The slack end of a hoist rope runs over a pulley and down to the ground. This bracket carries the pulley on the machine's top rail. The datum is the pulley's axis.

- Pulley: 140 mm diameter, on a 20 mm long hub for an M10 screw. The bracket bears on one end of the hub.
- Top rail: steel tube, 30 mm wide, its upper face 41.6 mm below the axis. It runs at 15.5 degrees to the pulley's plane, and passes fully under the bracket's face only from 65 mm beside the axis.
- A 2 mm steel guard strip with an inner radius of 72 mm keeps the rope in the groove over the upper 105 degrees, and runs on straight for 25 mm toward the incoming rope. The bracket holds this strip by its edge.
- Rope pull: 120 N at most.
- Outdoors. 20 a year.

The load is light, but the bracket has to reach sideways to its rail and back the guard strip. A flat plate does both, laser-cut from 5 mm S235 and welded on.

Round the axis its edge has a radius of 76 mm. The strip's outside is at 74 mm, which leaves a 2 mm ledge for the weld. Along the strip's straight end this ledge runs out after 17 mm, and the last 8 mm overhang the plate by up to 2 mm; the weld stops short of them. The foot is cut level 41.6 mm below the axis and runs out to 125 mm, so about 60 mm of it stands on the rail.

Two rope pulls of 120 N add up to 190 N on the pulley, 12.5 mm from the plate's middle. That bends the foot flatwise with 2.4 N m, about 10 MPa on 60 x 5 mm. The pull also passes 100 mm from the middle of those 60 mm, which bends the foot edgewise with 19 N m, another 6 MPa. Together that is about 16 MPa, and S235 yields at 235 MPa. An 11 mm hole takes the M10 screw, with a nut welded behind it. Corners at the plate's two ends are rounded to 3 mm.

The model, in FreeCAD:

```python
"""Pulley bracket."""

import math
import FreeCAD as App
import Part
from FreeCAD import Vector

TUBE = 30
HALF_TUBE = TUBE / 2
STRIP = 3
PLATE = 5
CLEAR = {4: 4.5, 5: 5.5, 6: 6.6, 8: 9, 10: 11, 12: 13.5}  # ISO 273, medium
TOP_RAIL_Z = 925
ROPE_X = 240
SHEAVE_Z = 900
SHEAVE_PITCH_R = 80
PINCH_ANGLE = 105
EXIT = App.Placement(Vector(), App.Rotation(Vector(0, 0, 1), PINCH_ANGLE - 90))  # its x runs along the rope as that leaves the hoist's sheave
OUTLET_KNEE = 56
OUTLET_TURN = 15
OUTLET = EXIT * App.Placement(Vector(OUTLET_KNEE, SHEAVE_PITCH_R, 0), App.Rotation(Vector(0, 1, 0), -OUTLET_TURN))
LANE_X = 315
PULLEY_PITCH_R = 64
PULLEY_BRACKET_R, PULLEY_BRACKET_ENDS, PULLEY_BRACKET_TOE = 76, (-45, 125), 15
TAIL_REACH = (LANE_X - ROPE_X) / math.sin(math.radians(OUTLET_TURN))  # along the rope, from its bend at the hoist's outlet to the corner where it turns down
TAIL_CORNER = OUTLET.multVec(Vector(TAIL_REACH, 0, 0))
TAIL_RISE = math.degrees(math.asin(OUTLET.Rotation.multVec(Vector(1, 0, 0)).y))
PULLEY_WRAP = 90 + TAIL_RISE
PULLEY_Z = SHEAVE_Z + TAIL_CORNER.y - PULLEY_PITCH_R * math.tan(math.radians(PULLEY_WRAP / 2))

(heel, toe), foot = PULLEY_BRACKET_ENDS, TOP_RAIL_Z + HALF_TUBE - PULLEY_Z

# The sloping edge aims at the top of the round and ends where it meets the arc
top = Vector(0, PULLEY_BRACKET_R, 0)
toe_top = Vector(toe, foot + PULLEY_BRACKET_TOE, 0)
slope = toe_top - top
slope_end = top - slope * (2 * top.dot(slope) / slope.dot(slope))
heel_top = Vector(heel, math.sqrt(PULLEY_BRACKET_R**2 - heel**2), 0)

sides = Part.makePolygon([heel_top, Vector(heel, foot, 0), Vector(toe, foot, 0), toe_top, slope_end])
arc = Part.Arc(slope_end, top, heel_top).toShape()
outline = Part.Wire(sides.Edges + [arc])
bracket = Part.Face(outline).extrude(Vector(0, 0, PLATE))

# Upright edges at the heel and the toe
corners = [
    e for e in bracket.Edges
    if abs(e.CenterOfMass.z - PLATE / 2) < 0.01
    and min(abs(e.CenterOfMass.x - heel), abs(e.CenterOfMass.x - toe)) < 0.01
]
bracket = bracket.makeFillet(STRIP, corners)
bracket = bracket.cut(Part.makeCylinder(CLEAR[10] / 2, PLATE + 2, Vector(0, 0, -1)))

result = bracket
Part.show(result)
```
